Inside a line marking robot, this part closes the left side of the equipment bay and carries the inner edge of the outer cover. Measure x rearward from mid-length, y left from the centreline, z up from the road.
- Chassis rail: outer face at y 270, z 305 to 345
- Cover ledge: underside at z 473.5 as far as x 543, then falling to z 447 at x 780. Its M6 screws are at y 305, x −640, −550 and 495.
- Electronics box, 5 kg: four M6 studs at y 305, x −480, −225, 30 and 252; jolts of 3 g
- Lift-off decks reach y 268
- Charging lead: grommet for a 20 mm hole at x −360, z 430
- Junction box: two M5 screws at x 700 and 760, z 405
- Wet surroundings; 40 needed yearly

One long sheet can be both wall and shelf, so I laser cut it from 1.5 mm S235 and make a single fold. The wall stands at y 270, which leaves the decks 2 mm. It runs from x −710 to 780 and laps 28 mm down the rail for welding. Bare S235 would rust in the wet, so it is painted with the chassis after welding.

At z 473.5 the top folds outward into a 52 mm shelf. That puts the screw line at y 305 well inside its width. Three 8.7 mm holes take clinch nuts for the cover, and four 7 mm holes pass the box's studs.

At 3 g each stud carries 37 N, 35 mm from the wall. That is 1.3 N m; over a 70 mm strip of shelf it gives about 50 MPa.

The shelf stops at x 535, before the ledge falls. A relief notch there keeps the fold from tearing the wall, whose top edge then slopes down under the cover.

The model, in CadQuery:

```python
"""Left wall. x and z are as in the brief, but left is -y here: the wall stands at y = -270."""

import math
import cadquery as cq

LEDGE_Z = 475
SKIN = 1.5  # white panels and bay walls
TAIL_T = 2  # yellow end
NOSE_Z, BROW_X = 405, -720  # the front slopes from NOSE_Z up to the ledge at BROW_X
DROP_X = 545  # the ledge falls from here to the yellow end
TAIL_X, TAIL_Z, STERN_Z = 785, 448, 420  # front and rear edge of the yellow top
RAIL_W = 40
RAIL_Y, RAIL_Z, RAIL_END = 250, 325, 890
RAIL_OUT = RAIL_Y + RAIL_W / 2
PLATE_T = 8  # end plates, lugs and hangers
NOSE_X, STERN_X = -(RAIL_END + PLATE_T + SKIN), RAIL_END + PLATE_T + TAIL_T
WALL_FLANGE = 52  # carries the ledge
LEDGE_SCREW_Y = 305
CASE_PORT_X = (-480, -225, 30, 252)
CHARGE_PORT = (-360, 430)  # x and z of the charging lead's grommet in the left wall
JUNCTION_AT, JUNCTION_SCREWS = (730, 405), 60  # on the left wall
FRONT_SCREW_X, LEFT_SCREW_X, REAR_SCREW_X = -640, -550, 495
CLEAR = {3: 3.4, 4: 4.5, 5: 5.5, 6: 6.6, 8: 9, 10: 11}
CLINCH = {4: (5.4, 7.9, 2), 5: (6.4, 8.7, 2), 6: (8.7, 11, 4)}  # shank, body, height


def crest(x):
    """Height of the body's top edge."""
    line = [(NOSE_X, NOSE_Z), (BROW_X, LEDGE_Z), (DROP_X, LEDGE_Z), (TAIL_X, TAIL_Z), (STERN_X, STERN_Z)]
    (x0, z0), (x1, z1) = next(pair for pair in zip(line, line[1:]) if x <= pair[1][0])
    return z0 + (z1 - z0) * (x - x0) / (x1 - x0)


def both(size):
    return (-size / 2, size / 2)


y, top, low = -RAIL_OUT, LEDGE_Z - SKIN, RAIL_Z - 8
front, knee, rear = BROW_X + 10, DROP_X - 10, TAIL_X - 5
out = y - WALL_FLANGE
bend = 2 * SKIN  # outer radius of the fold
notch = bend + SKIN / 2  # depth of the relief beside the fold

wall_plane = cq.Workplane("XZ", origin=(0, y, 0))
shelf_plane = cq.Workplane("XY", origin=(0, 0, top))

# The face that stays flat on the brake
wall = (
    wall_plane
    .polyline([(front, low), (rear, low), (rear, crest(rear) - 2), (DROP_X, top - 0.5), (knee, top), (front, top)])
    .close()
    .extrude(SKIN)
)

# Room for the fold, with a notch beside its rear end
relief = (
    wall_plane
    .polyline([
        (front - 1, top - bend),
        (knee, top - bend),
        (knee, top - notch),
        (knee + SKIN, top - notch),
        (knee + SKIN, top + 1),
        (front - 1, top + 1),
    ])
    .close()
    .extrude(SKIN)
)

# The fold and the shelf
cy, cz = y - bend, top - bend
diagonal = math.sqrt(0.5)
shelf = (
    cq.Workplane("YZ", origin=(front, 0, 0))
    .moveTo(y, cz)
    .threePointArc((cy + bend * diagonal, cz + bend * diagonal), (cy, top))
    .lineTo(out, top)
    .lineTo(out, top - SKIN)
    .lineTo(cy, top - SKIN)
    .threePointArc((cy + SKIN * diagonal, cz + SKIN * diagonal), (y - SKIN, cz))
    .close()
    .extrude(knee - front)
)

result = (
    wall.cut(relief)
    .union(shelf)
    .copyWorkplane(shelf_plane)
    .pushPoints([(x, -LEDGE_SCREW_Y) for x in (FRONT_SCREW_X, LEFT_SCREW_X, REAR_SCREW_X)])
    .circle(CLINCH[6][0] / 2)
    .cutBlind(-SKIN)
    .copyWorkplane(shelf_plane)
    .pushPoints([(x, -LEDGE_SCREW_Y) for x in CASE_PORT_X])
    .circle((CLEAR[6] + 0.4) / 2)
    .cutBlind(-SKIN)
    .copyWorkplane(wall_plane)
    .pushPoints([CHARGE_PORT])
    .circle(20 / 2)
    .cutBlind(SKIN)
    .copyWorkplane(wall_plane)
    .pushPoints([(JUNCTION_AT[0] + x, JUNCTION_AT[1]) for x in both(JUNCTION_SCREWS)])
    .circle(CLEAR[5] / 2)
    .cutBlind(SKIN)
)
```
